We need the stand under a bench demonstration hand, 100 a year. The hand is a hollow print whose outside at the joint is an oval of 46 x 42 mm, and the stand should continue that line. The joint lies 100 mm above the table.

Above the joint the hand offers an oval socket of 39.2 x 35.2 mm, straight for 16 mm and open above. Two M3 x 8 screws come in from the back, 6 mm either side of the middle and 7 mm above the joint. Their heads seat 19.2 mm from the axis. They will be undone now and then.

A battery cuff is strapped round the lower 85 mm. The hand may hold 1 kg at its fingertips, 230 mm above the joint, with the stand held level: 2.3 N m. Hand, cuff and stand weigh 520 g together, and the open fingertips lie 48 mm in front of the axis. Use is indoors. Keep it light.

A light oval column with a repeatable joint suits a hollow filament print in PETG, built upright. At 100 a year no mould is needed.

The shell and the floor are 2.4 mm thick. Above the joint a spigot of 38.8 x 34.8 mm, 14 mm long, leaves 0.2 mm of play all round in the socket. Its tip is tapered to lead in.

Screws that are undone need metal threads, so two 4 mm holes take M3 x 4 heat-set inserts. The bore is set off-centre to leave about 6.4 mm of wall at the back for them, against 2.4 mm at the front and the sides and about 1.8 mm between them. It narrows to that shape over 12 mm of height, at most 33° from upright, so it prints without support.

The 2.3 N m stress the spigot by about 1 MPa, which is low even across the layers.

On its own foot, the stand tips over too easily on the table. Even with the cuff, that foot reaches only 24 mm in front of the axis: 5.1 N x 24 mm / 318 mm is a push of 0.4 N at the fingertips, and 1 kg held there topples it with 0.24 N m against 0.12. So the floor has two 4.5 mm holes, 10 mm either side of the middle, for 4 x 12 pan-head wood screws. Before the hand goes on, they are driven down through the bore into a plywood board 200 mm square and 12 mm thick, centred under the stand, and bite 9.6 mm deep. The board reaches 100 mm in front of the axis, so 1 kg at 48 mm can't topple the stand. It adds about 0.3 kg, and the empty hand then takes a push of 8 N x 100 mm / 330 mm = 2.4 N at the fingertips. The column below the joint is 88 mm long, so that the joint lies 100 mm above the table with the board; the cuff's 85 mm fit below the joint.

CAD program (CadQuery, mm):

```python
"""Forearm."""

import cadquery as cq

PRINT_PLAY = 0.2
ARM_W2, ARM_D2, SEAM, ARM_WALL, SOCKET_WALL, SPIGOT_H = 23, 21, 88, 2.4, 3.4, 14  # a base board 12 thick lifts the seam to 100 above the table
ARM_SCREWS = ((-6, 95), (6, 95))
ARM_BOSS_Y = 16
BOARD_SCREWS, BOARD_SCREW_HOLE = ((-10, 0), (10, 0)), 4.5  # 4 x 12 wood screws hold the base board


def oval(z, left, right, front, back):
    centre = ((left + right) / 2, (front + back) / 2, z)
    return cq.Workplane("XY", origin=centre).ellipse((right - left) / 2, (back - front) / 2).val()


def arm_oval(z, inset=0):
    return oval(z, inset - ARM_W2, ARM_W2 - inset, inset - ARM_D2, ARM_D2 - inset)


def loft(*sections):
    return cq.Workplane(obj=cq.Solid.makeLoft(list(sections), True))


inset = SOCKET_WALL + PRINT_PLAY
body = loft(arm_oval(0), arm_oval(SEAM - 0.6), arm_oval(SEAM, 0.6))
spigot = loft(arm_oval(SEAM, inset), arm_oval(SEAM + SPIGOT_H - 1, inset), arm_oval(SEAM + SPIGOT_H, inset + 0.8))
cavity = loft(arm_oval(ARM_WALL, ARM_WALL), arm_oval(SEAM - 14, ARM_WALL), oval(SEAM - 2, -17, 17, -15, 11), oval(SEAM + SPIGOT_H, -17, 17, -15, 11))
arm_screws = cq.Workplane("XZ", origin=(0, ARM_BOSS_Y, 0)).pushPoints(ARM_SCREWS).circle(4 / 2).extrude(7, both=True)
board_screws = cq.Workplane("XY").pushPoints(BOARD_SCREWS).circle(BOARD_SCREW_HOLE / 2).extrude(ARM_WALL + 1, both=True)

result = body.union(spigot).cut(cavity).cut(arm_screws).cut(board_screws)
```
